Design the piece that hangs one gearmotor, with its wheel, under the deck of a small indoor robot. We use 400 a year.

Datum: the point where the wheel's axis meets the gearbox's front face; x outboard, y along travel, z up.

- Gearbox: 37 mm across, behind the face, with its front edge rounded to 1 mm. Its M14 x 1 nose is 14 mm long, with a flat 6.3 mm above the axis. It comes with a 1 mm lock washer, 24 mm across, and a nut 7 mm thick.
- Deck: underside at z 22. It has a 3.1 mm hole at x −9, y −14 and a slot, 3.1 mm wide, at x −9, y 14. Only its top is within reach of a spanner.
- Wheel boss: begins at x 22.
- Tyre contact: x 39, z −35, with 8 N up and 6 N sideways. Stall torque is 0.45 N m.

Stay 10 mm clear of the floor, which is at z −35.

A single right-angle bend joins the gearbox's face to the deck, so this is 2 mm steel, laser-cut, bent once and zinc plated. Plate, washer and nut take 10 mm of the 14 mm nose.

The nose hole is 14.3 mm with a flat of its own. At stall, with the play taken up, the flat's edge bears 2.3 mm off centre and takes about 190 N, and the clamped washer helps.

The flange reaches 18 mm inward and clears the gearbox by 1.5 mm. The inside of the bend starts at z 18, below the gearbox's top at 18.5, but the gearbox's rounded edge clears it. Two M3 studs clinched into it, 28 mm apart, let the nuts go on from above.

At the studs the moment is 8 x 48 + 6 x 56 = 720 N mm. The flange's section modulus there is 36 x 2²/6 = 24 mm³, which gives 30 MPa against a yield of 235 MPa.

The plate is 42 mm wide and ends in a half circle of 21 mm radius about the axis, 14 mm above the floor.

CAD program (FreeCAD, mm):

```python
"""Motor bracket.

The origin is the brief's datum, but here x runs along travel, y up and z outboard.
GEARBOX_X and BOLT_X are measured from the robot's middle, and DECK_TOP, DECK_UNDER and AXLE_Z from the floor.
"""

import math

import FreeCAD as App
import Part
from FreeCAD import Vector

DECK_TOP = 60
DECK_T = 3
DECK_UNDER = DECK_TOP - DECK_T
AXLE_Z = 35
SHEET_T, BEND_R, SHEET_CORNER = 2, 2, 3
GEARBOX_X = 96  # its front face
NOSE_D = 14
NOSE_FLAT = 6.3
BRACKET_W, BRACKET_FLANGE = 42, 18
BRACKET_RISE = DECK_UNDER - AXLE_Z
BRACKET_PLAY = 0.3  # round the nose
BOLT_X = 87
BOLT_PITCH = 28
STUD_D = 3


def angle_section(below, rise, flange):
    """A plate on z = 0 from y = -below to rise, where a flange folds back to z = -flange."""
    y, z = rise - SHEET_T - BEND_R, -BEND_R  # centre of the bend
    outer_r = BEND_R + SHEET_T
    c = math.sqrt(0.5)
    inner = Part.Arc(Vector(0, y, 0), Vector(0, y + BEND_R * c, z + BEND_R * c), Vector(0, rise - SHEET_T, z))
    outer = Part.Arc(Vector(0, rise, z), Vector(0, y + outer_r * c, z + outer_r * c), Vector(0, y, SHEET_T))
    edges = [
        Part.makeLine(Vector(0, -below, 0), Vector(0, y, 0)),
        inner.toShape(),
        Part.makeLine(Vector(0, rise - SHEET_T, z), Vector(0, rise - SHEET_T, -flange)),
        Part.makeLine(Vector(0, rise - SHEET_T, -flange), Vector(0, rise, -flange)),
        Part.makeLine(Vector(0, rise, -flange), Vector(0, rise, z)),
        outer.toShape(),
        Part.makeLine(Vector(0, y, SHEET_T), Vector(0, -below, SHEET_T)),
        Part.makeLine(Vector(0, -below, SHEET_T), Vector(0, -below, 0)),
    ]
    return Part.Face(Part.Wire(edges))


section = angle_section(0, BRACKET_RISE, BRACKET_FLANGE)
bracket = section.translated(Vector(-BRACKET_W / 2, 0, 0)).extrude(Vector(BRACKET_W, 0, 0))
corners = [
    e for e in bracket.Edges
    if abs(e.CenterOfMass.z + BRACKET_FLANGE) < 1e-3 and abs(abs(e.CenterOfMass.x) - BRACKET_W / 2) < 1e-3
]
bracket = bracket.makeFillet(SHEET_CORNER, corners)

# round foot
foot = Part.makeCylinder(BRACKET_W / 2, SHEET_T, Vector(0, 0, 0), Vector(0, 0, 1), 180)
foot.rotate(Vector(0, 0, 0), Vector(0, 0, 1), 180)
bracket = bracket.fuse(foot).removeSplitter()

# the flat keeps the gearbox from turning
nose = Part.makeCylinder((NOSE_D + BRACKET_PLAY) / 2, SHEET_T)
nose = nose.cut(Part.makeBox(NOSE_D, NOSE_D, SHEET_T, Vector(-NOSE_D / 2, NOSE_FLAT + BRACKET_PLAY / 2, 0)))
bracket = bracket.cut(nose)

for way in (-1, 1):
    bolt = Vector(way * BOLT_PITCH / 2, BRACKET_RISE + SHEET_T, BOLT_X - GEARBOX_X)
    bracket = bracket.cut(Part.makeCylinder(STUD_D / 2, 3 * SHEET_T, bolt, Vector(0, -1, 0)))

result = bracket
Part.show(result)
```
